The hollow underside of a drone's motor arm has to be closed so that its wires, lamp and detent stay in. Distances run from the hinge axis and heights from the face under the arm's root: the channel is 4.8 mm wide from 7.0 mm out, widens from 33 mm on to about 8 mm at its end, 41.6 mm out, and opens by a passage 4.8 mm wide into a round motor chamber, 17.1 mm across, centred at 51.5 mm with its rim 9.4 mm down; a lamp pocket 6.4 mm wide reaches 10.2 mm beyond that centre, a detent plunger's stem lies 1.25 mm up as far as 7.8 mm, its collar and spring follow 0.35 mm up to 21.8 mm, and a fixed ear 9.2 mm across lies just under the root, and its journal, 7.0 mm across, stands up into the root. Two bosses for 1.4 mm screws stand 0.9 and 0.95 mm to the left of the centreline, seen from above and looking outward, at 28.5 and 34 mm, ending 2.2 and 3.4 mm down; it carries no load beyond handling, and 120,000 a year are wanted.

Nothing presses hard on this cover, so it is a PC-ABS strip only 1.1 mm thick, formed by two mould halves. Its shape follows what lies above it.

Under the plunger's stem a 3 mm wide tongue reaches in to 3.9 mm from the hinge. It leaves 0.15 mm below the stem, and its end overlaps the fixed ear, which holds it up. From 5.5 to 7.0 mm out the tongue drops by 0.85 mm, so that the strip beyond it passes 0.1 mm below collar and spring.

The strip is narrower than the channel by about 0.15 mm a side. It steps down to flats at the two screw bosses, with 1.5 mm holes, and then slopes to the motor chamber. There it becomes a disc 16.8 mm across. Its full width runs on to 41.4 mm out and ends there in a square step, from which a neck 4.4 mm wide leads through the passage to the disc. If it narrowed at 40.35 mm, it would leave an opening of about 1.2 by 1.6 mm on each side at the channel's end, wide enough for a slack wire to slip into.

A tab 6.1 mm wide runs on from the disc under the lamp pocket, so lamp and lens need no fastening of their own.

CAD program (FreeCAD, mm):

```python
"""Rear cover, as it lies in the arm: x runs outward from the hinge axis, z upward, and the face under the arm's root is at z = 16.1."""

import math
import FreeCAD as App
import Part
from FreeCAD import Vector

ARM_WALL = 1.2
DRAFT = 1.0
SMALL_CLEAR = 1.6
REAR_TOP = 24.0
REAR_REACH = 51.5
REAR_HEEL = 16.1
ARM_HALF = 3.6
TIP_R = 1.5
STEM_L = 5.5
OVERRUN = 0.75
CAM_SLOPE = 35.0
ARM_CAM = (3.45, 1.6, 1.2)
REAR_SPRING_Z = 18.3
REAR_ARM = [(0, -ARM_HALF, ARM_HALF, REAR_HEEL, REAR_TOP, 1.0), (5.6, -ARM_HALF, ARM_HALF, REAR_HEEL, REAR_TOP, 1.0),
            (8.5, -ARM_HALF, ARM_HALF, 14.0, REAR_TOP, 1.0), (22, -ARM_HALF, ARM_HALF, 12.0, REAR_TOP, 1.0),
            (33, -ARM_HALF, ARM_HALF, 10.3, 23.5, 1.0), (38.5, -3.9, 3.9, 9.2, 19.0, 1.0),
            (42.5, -5.4, 5.4, 8.0, 16.0, 0.8), (46.5, -7.6, 7.6, 6.9, 14.4, 0.5)]
COVER_T = 1.1
REAR_COVER, REAR_COVER_SCREWS = [(3.9, REAR_HEEL), (5.5, REAR_HEEL), (7.0, 15.25), (23.2, 15.25), (27, 12.8), (30, 12.8),
                                 (32.5, 11.6), (35.5, 11.6), (43, 6.7)], (28.5, 34.0)
POD_D = 19.5
REAR_POD_Z = 6.7
LUG_R = 11.3
LAMP_W = 6.2


def slope(degrees):
    return math.tan(math.radians(degrees))


def spot(u, v, w, axis="z"):
    """A point of a sketch that lies across that axis, w along it."""
    return {"x": Vector(w, u, v), "y": Vector(u, w, v), "z": Vector(u, v, w)}[axis]


def oblong(u0, u1, v0, v1):
    return [(u0, v0), (u1, v0), (u1, v1), (u0, v1)]


def sketch(points, w=0.0, axis="z"):
    """A closed outline of lines."""
    return Part.makePolygon([spot(u, v, w, axis) for u, v in points + points[:1]])


def pad(points, start, end, axis="z"):
    """An outline extruded from start to end."""
    return Part.Face(sketch(points, start, axis)).extrude(spot(0, 0, end - start, axis))


def between(rows, s):
    """The row at s, in a straight line between its neighbours."""
    a, b = next(((a, b) for a, b in zip(rows, rows[1:]) if s <= b[0]), rows[-2:])
    return tuple(p + (q - p) * (s - a[0]) / (b[0] - a[0]) for p, q in zip(a, b))


def seated(cam):
    """How far from the axis a plunger's tip stands when its limb is on a stop."""
    return (cam[1] + TIP_R) / math.cos(math.radians(CAM_SLOPE)) - TIP_R


REAR_POD = Vector(REAR_REACH, 0, REAR_POD_Z)
REAR_DETENT = (seated(ARM_CAM), seated(ARM_CAM), REAR_SPRING_Z)


def plunger_stop(detent):
    """The wall that keeps a plunger in its limb while that is off the body."""
    return detent[1] + STEM_L - OVERRUN


def stretch(rows, start, end):
    return [between(rows, start), *[r for r in rows if start < r[0] < end], between(rows, end)]


def cover_screws(rows, cover, stations):
    """Where a cover's screws stand: beside one wall, so that the wires pass."""
    return [(s, between(rows, s)[2] - ARM_WALL - 1.5, between(cover, s)[1]) for s in stations]


def limb_cover(rows, cover, stations, detent, pod, pod_d):
    """The strip that closes a channel, the disc that closes its pod, and a tongue under the plunger, which the hinge's ear keeps in."""
    start, end, levels = plunger_stop(detent) + 0.15, pod.x - pod_d / 2 - 0.35, {}
    tongue = stretch(cover, cover[0][0], start + 0.1)
    for s in sorted({r[0] for r in cover + rows if start < r[0] < end} | {start, end}):
        (_, y0, y1, *_), z = between(rows, s), between(cover, s)[1]
        inset = ARM_WALL + 0.15 + (z + COVER_T - rows[0][3]) * slope(DRAFT)
        levels[s] = oblong(y0 + inset, y1 - inset, z, z + COVER_T)
    for s in (end + 0.02, cover[-1][0], end + 3):  # a square step at the channel's end, then a neck through the passage
        z = max(between(cover, s)[1], pod.z)
        levels[s] = oblong(-2.2, 2.2, z, z + COVER_T)
    strip = Part.makeLoft([sketch(points, s, "x") for s, points in sorted(levels.items())], True, True)
    tongue = pad(tongue + [(s, z + COVER_T) for s, z in reversed(tongue)], -TIP_R, TIP_R, "y")
    disc = Part.makeCylinder((pod_d - 2 * ARM_WALL - 0.3) / 2, COVER_T, pod)
    lid = strip.fuse(tongue).removeSplitter().fuse(disc).removeSplitter()
    for s, y, z in cover_screws(rows, cover, stations):
        lid = lid.cut(Part.makeCylinder((SMALL_CLEAR - 0.1) / 2, 3, Vector(s, y, z - 1)))
    return lid


LAMP_TAB = oblong(6, LUG_R - 1.25, -LAMP_W / 2 + 0.05, LAMP_W / 2 - 0.05)

cover = limb_cover(REAR_ARM, REAR_COVER, REAR_COVER_SCREWS, REAR_DETENT, REAR_POD, POD_D)
cover = cover.fuse(pad(LAMP_TAB, 0, COVER_T).translated(REAR_POD)).removeSplitter()

result = cover
Part.show(result)
```
